This link of a six-axis robot arm joins the shoulder's drive to the elbow's, on parallel axes 890 mm apart, and twelve are made a year. Measured outward from the shoulder drive's output face, a 250 mm disc with twelve M12 threads on a 200 mm circle, the elbow's output face stands at 75 mm and looks the same way, a 170 mm disc with twelve M12 on 140 mm; three cable clamps, each on one M8 screw, stand at 207 mm, and 330, 515 and 700 mm from the shoulder's axis. The shoulder bends the link with up to 6 kN m and the elbow with 3 kN m, while the column behind comes to 45 mm inward of the datum and the elbow's housing, with its hose plate, sweeps 345 mm round its axis, up to 50 mm outward. Each drive's fixed case, 280 mm across at the shoulder and 200 mm at the elbow, ends 5 mm inward of its own output face; its flange, 340 and 245 mm across, ends 17 and 18 mm inward of that face. A two-pin gauge sets each joint's zero, with the link upright and the forearm level: it enters the link by a 6 mm hole 12 mm outward of each output face, which looks forward at the shoulder and up at the elbow.

A stiff hollow link with two large hubs, at twelve a year, suits a sand casting with one core. I choose cast iron because it is stiffer than aluminium in the same outline; the price is weight on the shoulder.

Between the hubs the body is a rounded box with 11 mm walls. It is weakest beside the elbow's hub, where it is about 196 mm high and 94 mm deep. Taken as a plain box, even the full 6 kN m gives 6,000,000 / 278,000 = 22 MPa there.

Each hub has a milled recess, 3 mm deep, that centres on the drive's disc, and a web of 35 or 25 mm under the screw heads. The screws go in from outside, through mouths of 232 and 168 mm, which covers then close. The same mouths support the core. Body and hubs step outward toward the elbow, so its housing swings past.

Three bosses carry the cable clamps. There is also a round lug near the shoulder. Reamed gauge holes at both hubs set the joints' zero.

The model, in CadQuery:

```python
"""Upper arm. x runs from the shoulder's axis, A2, to the elbow's, A3. Outward is -y, and the shoulder drive's output face lies at y = -85."""

import math
import cadquery as cq

UPPER_ARM = 890
STOCK, DRAFT, PILOT = 4, 2, 3  # machining stock and draft of the castings; depth of the recesses that centre a reducer's output
RIDGE, RIDGE_DRAFT = 5.5, 1.2  # stock on the parting, and draft, of a machined face that stands along the pull
A2_SEAT_Y = -40
UPPER_WALL, HUB_R, HUB_CROWN_R, HUB_Y, HUB_WEB, HUB_MOUTH = 11, (158, 122), (138, 108), (172, 272), (35, 25), (232, 168)  # at A2, and at A3
UPPER_ROWS = [(x, y0, y1, w) for x, w, y0, y1 in [(60, 126, -160, -100), (150, 122, -188, -104), (240, 112, -240, -120), (330, 103, -270, -138),
                                                  (470, 95, -282, -152), (660, 96, -280, -166), (780, 98, -264, -172), (850, 98, -256, -174)]]
UPPER_LUG_X, UPPER_LUG_Y, UPPER_LUG_D, UPPER_CLAMP_X, UPPER_CLAMP_Y, UPPER_CLAMP_BOSS = 215, 56, 76, (330, 515, 700), 292, 44
A3_SEAT_Y = -120
HUB_COVER_PCD, ELBOW_COVER_PCD = 250, 185
GAUGE_D = 6
MAIN = (45, 250, 200, 12)  # face, carrier, out_pcd, out_screw
ELBOW_GEAR = (40, 170, 140, 12)
REDUCER_SCREWS = 12
METRIC = {5: (0.8, 5.5), 8: (1.25, 9), 12: (1.75, 13.5)}  # pitch and clearance hole
SEAT_PLAY = 0.1
HUB_LIP = 14


class Hub:
    def __init__(self, x, gear, seat_y, cover_pcd, r, crown, outside, web, mouth):
        face, self.carrier, self.out_pcd, self.out_screw = gear
        self.x, self.seat, self.cover_pcd = x, face - seat_y, cover_pcd
        self.r, self.crown, self.outside, self.web, self.mouth = r, crown, outside, web, mouth


HUBS = [Hub(*sizes) for sizes in zip((0, UPPER_ARM), (MAIN, ELBOW_GEAR), (A2_SEAT_Y, A3_SEAT_Y), (HUB_COVER_PCD, ELBOW_COVER_PCD),
                                     HUB_R, HUB_CROWN_R, HUB_Y, HUB_WEB, HUB_MOUTH)]


def tan(degrees):
    return math.tan(math.radians(degrees))


def outward(x, depth):
    """A workplane for half sections (r, height), with the height along -y."""
    return cq.Workplane(cq.Plane((x, -depth, 0), (1, 0, 0), (0, 0, -1)))


def inward(x, depth):
    """A workplane for half sections (r, height), with the height along +y."""
    return cq.Workplane("XY", origin=(x, -depth, 0))


def revolved(plane, points):
    return plane.polyline(points).close().revolve(360, (0, 0, 0), (0, 1, 0))


def drum(plane, points, corner, radius):
    """A revolved half section with one corner rounded."""
    profile = (cq.Sketch().polygon([*points, points[0]])
               .vertices(cq.selectors.NearestToPointSelector((*points[corner], 0))).fillet(radius))
    return plane.placeSketch(profile).revolve(360, (0, 0, 0), (0, 1, 0))


def rod(x, d, low, high):
    return cq.Workplane("XZ", origin=(x, -low, 0)).circle(d / 2).extrude(high - low)


def ridged(x, low, high, reach):
    """A slab between two faces that stand along the pull, which is z: each falls away from its ridge on the parting."""
    fall = reach * tan(RIDGE_DRAFT)
    return (cq.Workplane("YZ", origin=(x, 0, 0))
            .polyline([(-low - fall, -reach), (-low, 0), (-low - fall, reach), (fall - high, reach), (-high, 0), (fall - high, -reach)])
            .close().extrude(reach, both=True))


def facing(plane, d):
    return revolved(plane, [(0, 0), (d / 2, 0), (d / 2, 4 * STOCK), (0, 4 * STOCK)])


def seat(plane, d, depth, lead):
    """A seat has a lead-in at its mouth."""
    r = d / 2
    return revolved(plane, [(0, -depth), (r, -depth), (r, -lead), (r + lead, 0), (r + lead, 0.2), (0, 0.2)])


def port(plane, d, inside, outside=45):
    """A cored opening, which narrows outward and runs on into its print."""
    r = d / 2
    tip = r - (inside + outside) * tan(DRAFT)
    return revolved(plane, [(0, -inside), (r, -inside), (tip, outside), (0, outside + tip * tan(4 * DRAFT))])


def drilled(places, d, depth, tap=0, tap_depth=0):
    """Drilled and tapped holes, each with its drill's point."""
    mouth = [(tap / 2, 1), (tap / 2, -tap_depth), (d / 2, -tap_depth)] if tap else [(d / 2, 1)]
    tool = revolved(cq.Workplane("XZ"), [(0, 1), *mouth, (d / 2, -depth), (0, -depth - 0.3 * d)]).val()
    return places.eachpoint(lambda place: tool.moved(place), True)


def tapped(places, m, depth):
    """Blind threads, drilled three pitches deeper."""
    pitch = METRIC[m][0]
    return drilled(places, round(m - pitch + 0.01, 1), depth + 3 * pitch, m, depth)


def section(x, y0, y1, w, slope, power=3.5):
    """The outline across X at x: y0 to y1 wide at the parting, w high to either side. power: 2 an ellipse, 3 full, 6 nearly square. Both halves lean in by slope, the draft."""
    y, half, edges = (y0 + y1) / 2, (y1 - y0) / 2, []
    lean = min(slope * w, 0.6 * half)
    for high in (w, -w):
        turns = [k * math.pi / 400 for k in range(401)]
        rise = [abs(math.sin(t)) ** (2 / power) if 0 < k < 400 else 0 for k, t in enumerate(turns)]
        fine = [cq.Vector(x, y + (half - lean * r) * math.copysign(abs(math.cos(t)) ** (2 / power), math.cos(t)), high * r) for t, r in zip(turns, rise)]
        run = [0]
        for a, b in zip(fine, fine[1:]):
            run.append(run[-1] + (b - a).Length)
        points = [fine[0]]
        for k in range(1, 12):
            s = run[-1] * k / 12
            i = max(j for j, length in enumerate(run) if length <= s)
            points.append(fine[i] + (fine[i + 1] - fine[i]) * ((s - run[i]) / (run[i + 1] - run[i])))
        points.append(fine[-1])
        ways = [cq.Vector(0, -lean, way * high).normalized() * (run[-1] / 12) for way in (1, -1)]
        edges.append(cq.Edge.makeSpline(points, ways, parameters=list(range(13)), scale=False))
    return cq.Wire.assembleEdges(edges)


def even(rows, count=40):
    """Rows at even steps, on curves that pass through the given ones and never overshoot them: a loft through uneven sections bulges."""
    steps = [math.hypot(b[0] - a[0], max(abs(v - u) for u, v in zip(a[1:], b[1:]))) for a, b in zip(rows, rows[1:])]
    rates = [[(v - u) / h for u, v in zip(a, b)] for a, b, h in zip(rows, rows[1:], steps)]
    slopes = [rates[0], *([2 * p * q / (p + q) if p * q > 0 else 0 for p, q in zip(a, b)] for a, b in zip(rates, rates[1:])), rates[-1]]
    out = []
    for i in range(count):
        s, k = i * sum(steps) / (count - 1), 0
        while k < len(steps) - 1 and s > steps[k]:
            s, k = s - steps[k], k + 1
        t, h = s / steps[k], steps[k]
        out.append([(1 + 2 * t) * (1 - t) ** 2 * a + t * (1 - t) ** 2 * h * p + t * t * (3 - 2 * t) * b + t * t * (t - 1) * h * q
                    for a, b, p, q in zip(rows[k], rows[k + 1], slopes[k], slopes[k + 1])])
    return out


def neighbours(rows):
    return [(rows[max(k - 1, 0)], rows[min(k + 1, len(rows) - 1)]) for k in range(len(rows))]


def body(rows, wall=0.0):
    """A smooth solid along X through rows (x, y0, y1, w). With wall: the room inside."""
    if wall:
        rows = [(r[0], *(r[i] + way * wall * math.hypot(1, (b[i] - a[i]) / (b[0] - a[0])) for i, way in ((1, 1), (2, -1), (3, -1))))
                for r, (a, b) in zip(rows, neighbours(rows))]
    rows = even(rows)
    steep = [min(math.hypot(1, max(abs(b[1] - a[1]), abs(b[2] - a[2])) / (b[0] - a[0])), 4) for a, b in neighbours(rows)]
    return cq.Workplane(obj=cq.Solid.makeLoft([section(*r, tan(DRAFT) * s) for r, s in zip(rows, steep)]))


# The casting's outside
shell = body(UPPER_ROWS)
for hub in HUBS:
    low, high = hub.seat - PILOT - RIDGE, hub.outside + RIDGE
    barrel = drum(outward(hub.x, 0), [(0, low - 20), (hub.r, low - 20), (hub.r, high - 45), (hub.crown - 6, high + 12), (0, high + 12)], 2, 60)
    shell = shell.union(barrel.intersect(ridged(hub.x, low, high, hub.r + 1)))
shell = shell.union(drum(inward(UPPER_LUG_X, UPPER_LUG_Y), [(0, -90), (UPPER_LUG_D / 2, -90), (UPPER_LUG_D / 2, -8), (0, 0)], 2, 16))
for x in UPPER_CLAMP_X:
    low, high, reach = UPPER_CLAMP_Y - 40, UPPER_CLAMP_Y + RIDGE, UPPER_CLAMP_BOSS / 2
    boss = rod(x, UPPER_CLAMP_BOSS, low - reach, UPPER_CLAMP_Y + reach)
    shell = shell.union(boss.intersect(ridged(x, low, high, reach + 1)))

# The room inside
core = body(UPPER_ROWS, UPPER_WALL)
for hub in HUBS:
    floor, ceiling = hub.seat + hub.web + STOCK, hub.outside - HUB_LIP
    core = (core.cut(rod(hub.x, 2 * hub.r, 0, floor))
            .cut(rod(hub.x, 2 * hub.r, ceiling, 2 * hub.outside))
            .union(rod(hub.x, 2 * hub.crown - 12, floor, ceiling))
            .union(port(outward(hub.x, hub.outside), hub.mouth - 2 * STOCK, HUB_LIP + 1)))

piece = shell.cut(core)

# Machined faces and seats
for hub in HUBS:
    piece = (piece.cut(facing(inward(hub.x, hub.seat - PILOT), 2 * hub.r + 4))
             .cut(seat(inward(hub.x, hub.seat - PILOT), hub.carrier + SEAT_PLAY, PILOT, 0.5))
             .cut(facing(outward(hub.x, hub.outside), 2 * hub.crown + 6))
             .cut(seat(outward(hub.x, hub.outside), hub.mouth, HUB_LIP + 1, 1))
             .cut(facing(outward(hub.x, hub.seat + hub.web), hub.mouth - 4)))
for x in UPPER_CLAMP_X:
    piece = piece.cut(facing(outward(x, UPPER_CLAMP_Y), UPPER_CLAMP_BOSS + 4))

# Output screws, from within, and cover screws
for hub in HUBS:
    inner = cq.Workplane(cq.Plane((hub.x, PILOT + RIDGE - hub.seat, 0), (-1, 0, 0), (0, 1, 0)))
    output_screws = inner.polarArray(hub.out_pcd / 2, 0, 360, REDUCER_SCREWS)
    piece = piece.cut(drilled(output_screws, METRIC[hub.out_screw][1], hub.web + PILOT + STOCK + RIDGE + 1))
    cover_screws = cq.Workplane("XZ", origin=(hub.x, -hub.outside, 0)).polarArray(hub.cover_pcd / 2, 30, 360, 6)
    piece = piece.cut(tapped(cover_screws, 5, HUB_LIP + 2 * METRIC[5][0]))

# Clamp screws
clamps = cq.Workplane("XZ", origin=(0, -UPPER_CLAMP_Y, 0)).pushPoints([(x, 0) for x in UPPER_CLAMP_X])
piece = piece.cut(tapped(clamps, 8, 14))

# Gauge holes, one in the side of each hub
shoulder, elbow = HUBS
below = cq.Workplane(cq.Plane((shoulder.x, -shoulder.seat - 2 * GAUGE_D, -shoulder.r), (1, 0, 0), (0, 0, -1)))
ahead = cq.Workplane("YZ", origin=(elbow.x + elbow.r, -elbow.seat - 2 * GAUGE_D, 0))
for place in (below, ahead):
    piece = piece.cut(drilled(place, GAUGE_D, GAUGE_D))

result = piece
```
